The cover of a 1U splice box slides shut from the rear and lifts off for work; 4,000 are made a year, for indoor use. Take the centre line, the box's underside and its front face as datums. It rests on side walls 434 mm apart outside and 431.6 inside, 41.9 high, and stops against a rear wall face 232 back, where M3 threads wait at ±90, 30 high, for captive screws whose ferrules need 5.5 mm holes. In front it must pass under a flange with its underside at 42.4, reaching 8 back, and onto a ledge 40.5 high and 396 wide. Outside the walls, mounting ears rise to 43.6 in the front 7 mm and to 32 behind that. Nothing may stand above 43.6; a hand may press with 50 N, and about 0.8 kg is allowed.

Mass sets the sheet: 0.9 mm DC01 steel comes to about 0.77 kg, where 1.2 would pass 1 kg. It is laser cut, folded and powder coated.

The top lies at 42.8. To get under the front flange, the middle steps down by 1.1 into a tongue 429 wide, which runs to 3 mm behind the face: 5 mm of overlap, 0.3 above the ledge. The step slopes at a gentle 13° so that it clears the brake's die. The tongue's front corners are rounded, and two small holes for hanging the lid in the paint line end up hidden under the flange.

Skirts 8 deep guide it along the walls with 0.6 a side. They start 9 behind the face, 2 clear of the ears' high front, and end 2.8 above the ears' lower part. The rear flange is the stop. Two tabs grow down from it to reach the threads, each with a 5.5 hole for its ferrule.

CAD program (CadQuery, mm):

```python
"""Lid."""

import math
import cadquery as cq

HEIGHT = 43.6
SHEET = 1.21
RELIEF = 0.6
DEPTH = 232
PLAY = 0.5  # between folded pieces: two coats and the brake's scatter
WALL_TOP = HEIGHT - SHEET - PLAY
PANEL_FLANGE = 8
LID_SHEET = 0.91
LID_R = 0.6
LID_FOLD = LID_SHEET + LID_R
LID_W, LID_TOP, SKIRT = 437, WALL_TOP + LID_SHEET, 8
LID_FRONT, LID_REAR = PANEL_FLANGE + 1, DEPTH + LID_SHEET
LID_INNER, TONGUE_W, TONGUE_FRONT, TONGUE_CORNER = 431, 429, 3, 1.5
STEP, STEP_Y, STEP_ANGLE = 1.1, 13, 13  # a gentle step that clears the brake's die
NOTCH_Y = STEP_Y + 1
HANG_D, HANG_X, HANG_Y = 1.5, 210, 5.3  # the lid hangs by these holes to be coated
LOCK_X, LOCK_Z, LOCK_TAB, LOCK_CORNER, LOCK_HOLE = 90, 30, 16, 3, 5.5
SIDES = (-1, 1)


def between(x, y, z):
    """A block between two values on each axis."""
    size = [b - a for a, b in (x, y, z)]
    return cq.Workplane("XY", origin=(x[0], y[0], z[0])).box(*size, centered=False)


hem, corner = LID_TOP - SKIRT, LID_FOLD + RELIEF

# Top and skirts, notched for the tongue and relieved at the rear corners
inside = LID_W / 2 - LID_SHEET
lid = (
    between((-LID_W / 2, LID_W / 2), (LID_FRONT, LID_REAR), (hem, LID_TOP))
    .edges("|Y and >Z")
    .fillet(LID_FOLD)
    .cut(
        between((-inside, inside), (LID_FRONT, LID_REAR), (hem, WALL_TOP))
        .edges("|Y and >Z")
        .fillet(LID_R)
    )
    .cut(between((-LID_INNER / 2, LID_INNER / 2), (0, NOTCH_Y), (0, HEIGHT)))
    .cut(between((-LID_W, LID_W), (LID_REAR - corner, LID_REAR), (LID_TOP - corner, HEIGHT)))
)

# The stepped tongue slips under the panel's flange
foot = STEP_Y - STEP / math.tan(math.radians(STEP_ANGLE))
miter = LID_SHEET / 2 * math.tan(math.radians(STEP_ANGLE / 2))
tongue = (
    cq.Workplane("YZ", origin=(-TONGUE_W / 2, 0, 0))
    .polyline(
        [
            (NOTCH_Y, LID_TOP),
            (STEP_Y - miter, LID_TOP),
            (foot - miter, LID_TOP - STEP),
            (TONGUE_FRONT, LID_TOP - STEP),
            (TONGUE_FRONT, WALL_TOP - STEP),
            (foot + miter, WALL_TOP - STEP),
            (STEP_Y + miter, WALL_TOP),
            (NOTCH_Y, WALL_TOP),
        ]
    )
    .close()
    .extrude(TONGUE_W)
)
for y, z, radius in (
    (STEP_Y - miter, LID_TOP, LID_FOLD),
    (STEP_Y + miter, WALL_TOP, LID_R),
    (foot - miter, LID_TOP - STEP, LID_R),
    (foot + miter, WALL_TOP - STEP, LID_FOLD),
):
    tongue = tongue.edges(cq.selectors.NearestToPointSelector((0, y, z))).fillet(radius)
tongue = (
    tongue.edges("|Z and <Y")
    .fillet(TONGUE_CORNER)
    .cut(
        cq.Workplane("XY")
        .pushPoints([(s * HANG_X, HANG_Y) for s in SIDES])
        .circle(HANG_D / 2)
        .extrude(HEIGHT)
    )
)

# Rear flange with two tabs for the captive screws
flange = (
    between((-LID_INNER / 2, LID_INNER / 2), (LID_REAR - corner, LID_REAR), (hem, LID_TOP))
    .edges("|X and >Y and >Z")
    .fillet(LID_FOLD)
    .cut(
        between((-LID_INNER / 2, LID_INNER / 2), (LID_REAR - corner, DEPTH), (hem, WALL_TOP))
        .edges("|X and >Y and >Z")
        .fillet(LID_R)
    )
)
tab_bottom = LOCK_Z - LOCK_TAB / 2
tabs = (
    cq.Workplane("XZ", origin=(0, DEPTH, 0))
    .pushPoints([(s * LOCK_X, (tab_bottom + hem) / 2) for s in SIDES])
    .rect(LOCK_TAB, hem - tab_bottom)
    .extrude(-LID_SHEET)
    .edges("|Y and <Z")
    .fillet(LOCK_CORNER)
    .cut(
        cq.Workplane("XZ", origin=(0, DEPTH, 0))
        .pushPoints([(s * LOCK_X, LOCK_Z) for s in SIDES])
        .circle(LOCK_HOLE / 2)
        .extrude(-LID_SHEET)
    )
)

result = lid.union(tongue).union(flange).union(tabs)
```
